This rear wall of a vane pump's chamber carries the rotor's bearing and hangs the 10 kg pump stage on a fan housing.

- Datum: chamber face and rotor axis; depths toward the motor, angles upward from the oil-box side.
- Grey iron cylinder: 80 mm bore, centre 5.5 mm under the axis. Round that centre, at radius 53: M6 tie screws at 90/180/245/320°, 5 mm dowels at 78/258°. O-ring 86x2.
- Rotor: 310 N on the bearing; clearance 0.03 mm at the face, 0.04 mm in the bore.
- Bearing 20x26x10, two seals 20x30x5; coupling from depth 28.
- Oil arrives 57 mm under the axis, sealed by an O-ring 5x1.5, and passes an M8x1 jet from below.
- Housing, at depth 24: 112 mm bore; M6 threads at radius 67, 45/135/225/338°, reached from the front. Its opening, from depth 8 on and 64.5 mm from the axis (corners 75.5; wider at threads and bottom), admits air but no 12 mm finger.
- Heats by 60 K.
- 1,500 a year.

Clearances of 0.03 and 0.04 mm decide the material. Between dowels 106 mm apart, aluminium would grow 106 x 60 x 0.000012 = 0.08 mm more than the iron cylinder, twice the clearance in the bore. So the plate is grey iron too, sand cast and milled, with its chamber face ground. Bearing seat and dowel holes are bored in one set-up, because together they place the rotor in the bore.

The bearing sits 2 to 12 mm deep against a 23 mm shoulder. Oil from the jet enters behind it. The two seals follow from 15 mm, in a hub that ends at 26.5 mm, short of the coupling.

The plate is 11 mm thick, which gives the tie screws their thread. Four ears reach back to the housing, and a 3 mm register on them centres the stage with 0.08 mm of play. Their screw seats are open to the front for the key. Most of the rim stays 6 mm inside the housing, which lets air in and keeps a finger out.

CAD program (CadQuery, mm):

```python
"""Bearing plate."""

from math import cos, radians, sin, sqrt, tan
import cadquery as cq


def polar(r, angle, centre=(0, 0)):
    return centre[0] + r * cos(radians(angle)), centre[1] + r * sin(radians(angle))


DRAFT = 1  # of the sand castings
M6_CLEAR = 6.6
GROOVE_W = 2.7
GROOVE_DEPTH = 1.5
THIN_DEPTH = 1.1
OFFSET = 5.5
CENTRE = (0, -OFFSET)
ROOT_ROOM_D, ROOT_ROOM = 38, 2  # at each end: the oil under a sinking vane passes to a rising one
NEEDLE_D = 26
NEEDLE_W = 10
NEEDLE_SEAT_D = NEEDLE_D - 0.02  # N6
NEEDLE_LEAD = 0.6
SHOULDER_D = 23  # stops the bearing's cup; its oil comes in behind
SEAL_D = 30
SEAL_LEAD = 1.2
LUG_R = 7.5
BOLT_R = 53
TIE_BOLTS = [polar(BOLT_R, a, CENTRE) for a in (90, 180, 245, 320)]
DOWELS = [polar(BOLT_R, a, CENTRE) for a in (78, 258)]
DOWEL_D = 5
GALLERY = (0, -57)  # the oil way under the bore
GALLERY_D = 4
OIL_RIB_R = 7.5
JET_Y = -70
RING_D = 86  # O-ring round the bore
PLATE_T, PLATE_HUB_R, PLATE_HUB_T, SEALS_FROM = 11, 21, 26.5, 15
EAR_ANGLES = (45, 135, 225, 338)
EAR_AT_R = 67
EARS = [polar(EAR_AT_R, a) for a in EAR_ANGLES]
EAR_R, EAR_FROM, EAR_TO = 6, 13, 24
AIR_GAP = 6  # between its rim and the fan housing: lets air in and keeps fingers out
REGISTER_D, REGISTER_H, REGISTER_PLAY = 112, 3, 0.04  # the motor's screws pass inside it
HOUSING_R = 69
HOUSING_CORNER_R = 80
HOUSING_WALL = 4.5
CORNER_FROM_R, CORNER_HALF_ANGLE = 78.5, 6
RIM_LEAN = 23.74  # between the rim's normal and the radius, where a corner starts
JET_NECK = 17
JET_L = 26
JET_THREAD = (8, 1)
JET_WASHER_T = 1


def drilling(places, d, depth, z=0):
    """Upright holes, from z upwards."""
    return cq.Workplane("XY", origin=(0, 0, z)).pushPoints(places).circle(d / 2).extrude(depth)


def jet_drilling(d, depth):
    """A hole along the jet, from its seat inwards."""
    return cq.Workplane("XZ", origin=(0, JET_Y, PLATE_T)).circle(d / 2).extrude(-depth)


def bulged_square(radii, less):
    """A square with bulging sides and round corners, by its radii: at mid side, where a corner starts, and at the corner."""
    side, start, corner = (r - less for r in radii)
    rim = cq.Workplane("XY").moveTo(*polar(start, 45 - CORNER_HALF_ANGLE))
    for a in range(45, 360, 90):
        rim = rim.threePointArc(polar(corner, a), polar(start, a + CORNER_HALF_ANGLE))
        rim = rim.threePointArc(polar(side, a + 45), polar(start, a + 90 - CORNER_HALF_ANGLE))
    return rim.close()


def plate_outline(z, inset):
    """The rim of the plate with its lugs, at a height, drawn in by the draft."""
    corner_from = CORNER_FROM_R - inset * (1 / cos(radians(RIM_LEAN)) - 1)
    squarish = (HOUSING_R, corner_from, HOUSING_CORNER_R)
    slab = bulged_square(squarish, HOUSING_WALL + AIR_GAP + inset).extrude(1)
    for place in [*TIE_BOLTS, *DOWELS, GALLERY]:
        slab = slab.union(cq.Workplane("XY").moveTo(*place).circle(LUG_R + 0.5 - inset).extrude(1))
    # the inside corners beside the lugs; the ends of the rim's own arcs lie further out
    slab = slab.edges("|Z").filter(lambda e: e.Center().Length < 65).fillet(3 + inset)
    return slab.translate((0, 0, z)).faces("<Z").wires().val()


def bearing_plate_casting():
    plate = cq.Solid.makeLoft(
        [plate_outline(PLATE_T, 0), plate_outline(0, PLATE_T * tan(radians(DRAFT)))], True
    )
    hub = (
        cq.Workplane("XY", origin=(0, 0, PLATE_T))
        .circle(PLATE_HUB_R)
        .extrude(PLATE_HUB_T - PLATE_T, taper=DRAFT)
    )
    casting = cq.Workplane(obj=plate).union(hub)
    ear_start = REGISTER_D / 2 - 3
    for a in EAR_ANGLES:
        ear = (
            cq.Workplane("XY", origin=(*polar((ear_start + EAR_AT_R) / 2, a), PLATE_T))
            .slot2D(EAR_AT_R - ear_start + 2 * EAR_R, 2 * EAR_R, a)
            .extrude(EAR_TO + REGISTER_H - PLATE_T, taper=DRAFT)
        )
        casting = casting.union(ear)
    rib = cq.Workplane("XZ", origin=(0, JET_Y, PLATE_T)).circle(OIL_RIB_R).extrude(JET_Y + 17)
    return casting.union(rib)


register = (
    cq.Workplane("XY", origin=(0, 0, EAR_TO))
    .circle(HOUSING_CORNER_R)
    .circle(REGISTER_D / 2 - REGISTER_PLAY)
    .extrude(REGISTER_H)
)
ring_groove = (
    cq.Workplane("XY", origin=(*CENTRE, 0))
    .circle(RING_D / 2 + GROOVE_W)
    .circle(RING_D / 2)
    .extrude(GROOVE_DEPTH)
)

# root room, needle seat, shoulder and seal seat
bore = (
    cq.Workplane("XZ")
    .polyline([
        (0, 0),
        (ROOT_ROOM_D / 2, 0),
        (ROOT_ROOM_D / 2, ROOT_ROOM),
        (NEEDLE_SEAT_D / 2 + NEEDLE_LEAD / sqrt(3), ROOT_ROOM),
        (NEEDLE_SEAT_D / 2, ROOT_ROOM + NEEDLE_LEAD),
        (NEEDLE_SEAT_D / 2, ROOT_ROOM + NEEDLE_W),
        (SHOULDER_D / 2, ROOT_ROOM + NEEDLE_W),
        (SHOULDER_D / 2, SEALS_FROM),
        (SEAL_D / 2, SEALS_FROM),
        (SEAL_D / 2, PLATE_HUB_T - SEAL_LEAD),
        (SEAL_D / 2 + SEAL_LEAD / sqrt(3), PLATE_HUB_T),
        (0, PLATE_HUB_T),
    ])
    .close()
    .revolve(360, (0, 0, 0), (0, 1, 0))
)

result = (
    bearing_plate_casting()
    .cut(register)
    .cut(ring_groove)
    .cut(bore)
    .cut(drilling(TIE_BOLTS, 6, PLATE_T + 2))
    .cut(drilling(DOWELS, DOWEL_D + 0.02, PLATE_T))
    .cut(drilling(EARS, 14, EAR_FROM))
    .cut(drilling(EARS, M6_CLEAR, EAR_TO - EAR_FROM, EAR_FROM))
    # the way to the bearing through a jet: O-ring recess, gallery, neck room, thread, tap drill, riser
    .cut(drilling([GALLERY], 8, THIN_DEPTH))
    .cut(drilling([GALLERY], GALLERY_D, PLATE_T))
    .cut(jet_drilling(8.5, JET_NECK - JET_WASHER_T))
    .cut(jet_drilling(JET_THREAD[0], JET_L + 1))
    .cut(jet_drilling(JET_THREAD[0] - JET_THREAD[1], JET_L + 1 + 2 * JET_THREAD[1]))
    .cut(jet_drilling(6, -JET_Y - SHOULDER_D / 2 + 1))
)
```
